Lower plate of a hydraulic arm's foot, on an underwater vehicle. Origin: the arm's slewing axis, x forward, z = 0 on the frame pad.

- Slewing pin, 25 mm, at (0, 0). Slewing cylinder's pin, 25 mm, at (−330, −50). Their end caps, 36 × 6 mm, sit at the bottom and mustn't stand out below the plate.
- Pad threads M16 at x = −170 and −420, y = 85 and −180, screwed from above.
- Two webs, 50 mm thick, stand on the plate at y = 30 and −130, from x = −450 to −130. Each has M12 threads at x = −150, −235, −345 and −430, 13 mm to either side of its middle, and 16 mm dowels at x = −185 and −390.
- A lid above covers y = −160 to 60.
- The turning yoke's bush begins at z = 30.5.

Side loads: 45 kN on the slewing pin, 24 kN on the cylinder's. Six a year, in sea water.

The pins set the thickness. In 30 mm plate, less 6 mm for the sunk cap, the slewing pin presses with 45,000 / (25 × 24) = 75 MPa, which 6061-T6 bears easily. The top then lies 0.5 mm under the yoke's bush.

Round the slewing pin the plate ends in a 45 mm radius, with 32.5 mm of metal outside the hole. Behind, it widens to y = −205 and 110. That puts the M16 bolts outside both webs and lid, where a key reaches them from above.

Sixteen M12 screws hold the webs from below, with their heads sunk 14 mm. Four 16 mm dowels take the shear; their holes are reamed through plate and webs once these are screwed up.

All seats open downward, so the plate is milled from one side in a single set-up.

The model, in build123d:

```python
"""Port base plate."""

import cmath
import itertools
import math
from collections import namedtuple
from build123d import *

def pm(value):
    return -value, value


Z = Vector(0, 0, 1)
CUT = Mode.SUBTRACT
BELOW = (Align.CENTER, Align.CENTER, Align.MAX)
Metric = namedtuple("Metric", "pitch hole head key")
metric = {3: Metric(0.5, 3.4, 5.5, 2.5), 4: Metric(0.7, 4.5, 7, 3), 5: Metric(0.8, 5.5, 8.5, 4), 6: Metric(1, 6.6, 10, 5),
          8: Metric(1.25, 9, 13, 6), 10: Metric(1.5, 11, 16, 8), 12: Metric(1.75, 13.5, 18, 10), 16: Metric(2, 17.5, 24, 14), 24: Metric(3, 26, 36, 19)}
Round = namedtuple("Round", "a b r")  # an outline wraps this circle
port_base_bolts = [(-170, 85), (-420, 85), (-170, -180), (-420, -180)]
pin_d = 25
pin_head = 36
pin_seat = 6
dowel_d = 16  # dowels take the shear of the screwed joints at the arms' roots
base_plate_t = 30
azimuth_foot = (-330, -50)
web_y = (30, -130)
web_rows = pm(13)
web_screws = (-150, -235, -345, -430)
web_dowels = (-185, -390)


def outline(nodes, spot, normal):
    """A face through corners (a, b), rounded corners (a, b, r) and circles Round(a, b, r)."""
    centres = [complex(n[0], n[1]) for n in nodes]
    if sum((p.conjugate() * q).imag for p, q in zip(centres, centres[1:] + centres[:1])) < 0:
        nodes, centres = nodes[::-1], centres[::-1]
    radii = [n.r if isinstance(n, Round) else 0 for n in nodes]
    runs = []
    for p, q, r, s in zip(centres, centres[1:] + centres[:1], radii, radii[1:] + radii[:1]):
        way = (q - p) / abs(q - p) * cmath.exp(1j * math.asin((r - s) / abs(q - p)))
        runs.append((p - 1j * way * r, q - 1j * way * s, way))
    turns = []
    for node, centre, (_, start, before), (end, _, after) in zip(nodes, centres, runs[-1:] + runs[:-1], runs):
        angle = cmath.phase(after / before)
        if isinstance(node, Round):
            angle %= 2 * math.pi
        elif len(node) == 3:
            back = node[2] * math.tan(abs(angle) / 2)
            start, end = centre - before * back, centre + after * back
            centre = start + 1j * before * math.copysign(node[2], angle)
        turns.append([Vector(spot(p.real, p.imag)) for p in (start, centre + (start - centre) * cmath.exp(0.5j * angle), end)])
    edges = []
    for (start, middle, end), following in zip(turns, turns[1:] + turns[:1]):
        if (end - start).length > 1e-6:
            edges.append(Edge.make_three_point_arc(start, middle, end))
        if (following[0] - end).length > 1e-6:
            edges.append(Edge.make_line(end, following[0]))
    face = Face(Wire(edges))
    return face if face.normal_at().dot(normal) > 0 else -face


def plan(nodes, z=0):
    return outline(nodes, lambda a, b: (a, b, z), Z)


def grid(xs, ys, zs):
    return list(itertools.product(*(v if isinstance(v, (tuple, list, range)) else [v] for v in (xs, ys, zs))))


def at_z(points, z):
    return [(p[0], p[1], z) for p in points]


def facing(point, out):
    return Plane(point, z_dir=out).location


def drill(points, out, d, depth):
    """Flat-bottomed holes into a face looking toward out."""
    with Locations(*[facing(p, out) for p in points]):
        Cylinder(d / 2, depth, align=BELOW, mode=CUT)


def clear(points, out, m, depth):
    drill(points, out, metric[m].hole, depth)


def counterbore(points, out, m, depth, seat):
    clear(points, out, m, depth)
    drill(points, out, metric[m].head + 1, seat)


def pin_bore(points, out, depth, seat=pin_seat):
    """A pin's hole with the seat for its head or cap."""
    drill(points, out, pin_d, depth)
    drill(points, out, pin_head + 1, seat)


def web_bolts(z):
    return grid(web_screws, [y + row for y in web_y for row in web_rows], z)


with BuildPart() as plate:
    extrude(plan([Round(0, 0, 45), (-140, 110, 30), (-450, 110, 20), (-450, -205, 20), (-140, -205, 20), (-140, -160, 30)]), base_plate_t)
    pin_bore(at_z([(0, 0), azimuth_foot], 0), -Z, base_plate_t)
    counterbore(web_bolts(0), -Z, 12, base_plate_t, 14)
    drill(grid(web_dowels, web_y, 0), -Z, dowel_d, base_plate_t)
    clear(at_z(port_base_bolts, 0), -Z, 16, base_plate_t)

result = plate.part
```
